Each rotor of a folding quadcopter has a pod that holds its motor and tips with it. The datum is the hinge axis where it crosses the motor's axis. The motor, 7 × 20 mm, has its front face 23.8 mm up, with a nose of 2.5 mm; it sheds about 1 W, gives 0.25 N of thrust, and the propeller's hub starts at 25.4 mm. Frame bearings of 3.6 mm bore lie 5.5 to 6.9 mm to each side, and the leads, two of 0.6 mm, must leave through one of them. A base closes the pod from below at hinge height with two 1.4 mm screws, 6.5 mm inboard and outboard. On each side a sprung bump with a 0.7 mm tip, 4.85 mm from the middle at rest, sits 5 mm from the hinge axis, 30° above inboard level; it must hold the pod at a 4.5° outward lean and again 88° further inward. Ledges on the frame stop the fold at both places: the first takes the base, the second the pod's inboard corners. Annual quantity: 400,000.

The motor must go in from below and the leads out sideways, so the pod ends at the hinge plane. It carries the upper half of each trunnion, 3.5 mm across, and the base brings the other half. A 1.6 mm bore on one side passes both leads.

It is an ABS moulding. A core pin forms the bore, which narrows from 7.6 to 7.2 mm so that the pin draws. Four crush ribs narrow to 6.8 mm between their crests and grip the 7 mm can, crushing to suit its tolerance. A lip at the top, open 4.6 mm, stops the motor and clears its nose.

Four slots, 11.5 mm long, bare the can to the air to carry off its heat. Each needs a slide.

On both flanks a lobe stands 5.25 mm from the middle, so it lifts the bump 0.4 mm. At each end of the lobe the bump bears on a 30° ramp, still sprung, and so presses the pod against the frame's ledges. Two columns take the base's screws.

The part in CadQuery (millimetres):

```python
"""Motor pod."""

import math
import cadquery as cq

WALL = 0.9
RIB_DRAFT = 0.6
LONG_SCREW = 6
PILOT_D = 1.1
LEAN = 4.5  # the upright pods stand this far past centre, outward
FOLD = 88
TRUNNION_D = 3.5
TRUNNION_BORE = 1.6
TRUNNION_END = 6.9  # the one on +y is hollow
COLLAR_D, COLLAR_END = 5, 5.4
DETENT_ANGLE = 30
DETENT_PRELOAD, DETENT_LIFT = 0.25, 0.4  # of each sprung bump at a stop, of which the hinge's play takes 0.06, and on the lobe
DETENT_RAMP = 30  # of the ramps and the bump's cone, from the lobe's face
BUMP_TIP_D = 0.7
LOBE_R, LOBE_T = 5.5, 5.25
MOTOR_FACE = 23.8  # over the hinge axis
POD_TUBE_D = 9.6
POD_RIBS = (5.0, 4.3, 1.5)  # half length, half width and corner cut of the ribbed section
POD_SHOULDER, POD_TOP = 23.5, 24.4
POD_NECK_D, POD_NECK_TOP, POD_MOUTH_D = 7.8, 24.9, 4.6
POD_BORE_D = (7.6, 7.2)  # at the seam, under the lip
CRUSH_RIB = [(4.5, 7.6), (6.5, 6.92), (MOTOR_FACE, 6.8)]  # z, diameter over the crests of four ribs that grip the 7 mm can
VENT_Z, VENT_WIDE = (11.3, 22.8), (2.4, 2.0)  # in the radial faces, in the flanks
EAR_X, EAR_D, EAR_UP, EAR_DOWN = 6.5, 3.4, 6.3, 2.5


def faceted(sections):
    """A solid with flat facets through sections that have the same number of corners."""
    facets = [sections[0], sections[-1]]
    for one, two in zip(sections, sections[1:]):
        facets += zip(one, one[1:] + one[:1], two[1:] + two[:1], two)
    faces = [cq.Face.makeFromWires(cq.Wire.makePolygon(f, close=True)) for f in facets]
    return cq.Solid.makeSolid(cq.Shell.makeShell(faces))


def cut_square(z, x, y, cut):
    """The corners of a rectangle, x and y from its middle, with its corners cut."""
    return [(x, cut - y, z), (x, y - cut, z), (x - cut, y, z), (cut - x, y, z), (-x, y - cut, z), (-x, cut - y, z), (cut - x, -y, z), (x - cut, -y, z)]


def lean_in(height, angle=RIB_DRAFT):
    return abs(height) * math.tan(math.radians(angle))


def pilot(x, depth):
    """The cored hole for a thread-forming screw, with its lead-in."""
    mouth = cq.Vector(x, 0, 0)
    hole = cq.Solid.makeCone(PILOT_D / 2, PILOT_D / 2 - lean_in(depth), depth, mouth)
    return hole.fuse(cq.Solid.makeCone(PILOT_D / 2 + 0.2, PILOT_D / 2 - 0.1, 0.35, mouth))


def pod_ribs():
    """The ribbed section of a pod."""
    long, wide, cut = POD_RIBS
    taper = lean_in(POD_SHOULDER)
    return faceted([cut_square(0, long, wide, cut), cut_square(POD_SHOULDER, long - taper, wide - taper, cut - taper / 2),
                    cut_square(POD_TOP, long - 0.9, wide - 0.9, cut - 0.4)])


def trunnion_half():
    """The half of both trunnions and their collars that lies above the pod's seam."""
    def half_round(d, end):
        return cq.Workplane("XZ").moveTo(d / 2, 0).threePointArc((0, d / 2), (-d / 2, 0)).close().extrude(end, both=True)

    return half_round(COLLAR_D, COLLAR_END).union(half_round(TRUNNION_D, TRUNNION_END))


def lead_way():
    """The bore of the hollow trunnion, flared where the leads enter it."""
    along = cq.Vector(0, 1, 0)
    flare = cq.Solid.makeCone(TRUNNION_BORE / 2 + 0.9, TRUNNION_BORE / 2, 1.5, cq.Vector(0, 2.9, 0), along)
    return cq.Solid.makeCylinder(TRUNNION_BORE / 2, TRUNNION_END, cq.Vector(0, 3, 0), along).fuse(flare)


def pod_bore():
    """The motor's room, less the crush ribs between the vents."""
    bore = cq.Workplane(obj=cq.Solid.makeCone(POD_BORE_D[0] / 2, POD_BORE_D[1] / 2, MOTOR_FACE))
    crush_rib = faceted([[(d / 2, 0, z), (d / 2 + 0.5, -0.5, z), (d / 2 + 0.5, 0.5, z)] for z, d in CRUSH_RIB])
    for angle in (45, 135, 225, 315):
        bore = bore.cut(crush_rib.rotate(cq.Vector(0, 0, 0), cq.Vector(0, 0, 1), angle))
    return bore


def pod_vents():
    """Four slots that cool the can: outboard (+x), +y, inboard (-x), -y."""
    height = VENT_Z[1] - VENT_Z[0]
    level = cq.Workplane("XY", origin=(0, 0, VENT_Z[0]))
    radial = level.box(60, VENT_WIDE[0], height, centered=(True, True, False))
    flanks = cq.Workplane("XY", origin=(0, 0, VENT_Z[0])).box(VENT_WIDE[1], 60, height, centered=(True, True, False))
    return radial.union(flanks)


def detent_lobe():
    """The lobe on the pod's +y flank, with a ramp for the bump at each end of the fold."""
    upright, slope = 180 - DETENT_ANGLE + LEAN, math.tan(math.radians(DETENT_RAMP))
    edge = BUMP_TIP_D / 2 + (DETENT_LIFT - DETENT_PRELOAD) / slope  # of the lobe's face, from the bump's centre

    def on_arc(angle):
        return LOBE_R * math.cos(math.radians(angle)), LOBE_R * math.sin(math.radians(angle))

    lobe = (
        cq.Workplane("XZ", origin=(0, LOBE_T, 0))
        .moveTo(0, 0)
        .lineTo(*on_arc(upright - FOLD))
        .threePointArc(on_arc(upright - FOLD / 2), on_arc(upright))
        .close()
        .extrude(LOBE_T - 2)
    )
    for angle, turn in ((upright, -1), (upright - FOLD, 1)):
        a = math.radians(angle + 90 * turn)
        across = cq.Vector(math.cos(a), 0, math.sin(a))
        ramp = cq.Plane(origin=across * edge + cq.Vector(0, LOBE_T, 0), normal=across * slope - cq.Vector(0, 1, 0))
        lobe = lobe.intersect(cq.Workplane(ramp).rect(40, 40).extrude(40))
    return lobe


taper = lean_in(POD_SHOULDER)
pod = (
    cq.Workplane("XZ")
    .polyline([(0, 0), (POD_TUBE_D / 2, 0), (POD_TUBE_D / 2 - taper, POD_SHOULDER), (POD_NECK_D / 2 + 0.2, POD_TOP - 0.15),
               (POD_NECK_D / 2 - 0.2, POD_NECK_TOP), (0, POD_NECK_TOP)])
    .close()
    .revolve(360, (0, 0, 0), (0, 1, 0))
    .union(pod_ribs())
)

# the two screw columns
pod = pod.union(cq.Workplane("XY").slot2D(2 * EAR_X + EAR_D, EAR_D).extrude(EAR_UP, taper=RIB_DRAFT))
pod = (
    pod.edges()
    .filter(lambda e: abs(e.Center().z - EAR_UP) < 0.01 and (abs(e.Center().y) > 1.5 or abs(e.Center().x) > EAR_X))
    .fillet(0.5)
)

lobe = detent_lobe()
pod = pod.union(trunnion_half()).union(lobe).union(lobe.mirror("XZ"))

pod = pod.cut(pod_bore())
pod = pod.cut(cq.Workplane("XY", origin=(0, 0, POD_NECK_TOP)).circle(POD_MOUTH_D / 2).extrude(-2 * WALL))
pod = pod.cut(pod_vents())
for x in (EAR_X, -EAR_X):
    pod = pod.cut(cq.Workplane(obj=pilot(x, LONG_SCREW - EAR_DOWN + 1.8)))
pod = pod.cut(cq.Workplane(obj=lead_way()))

result = pod
```
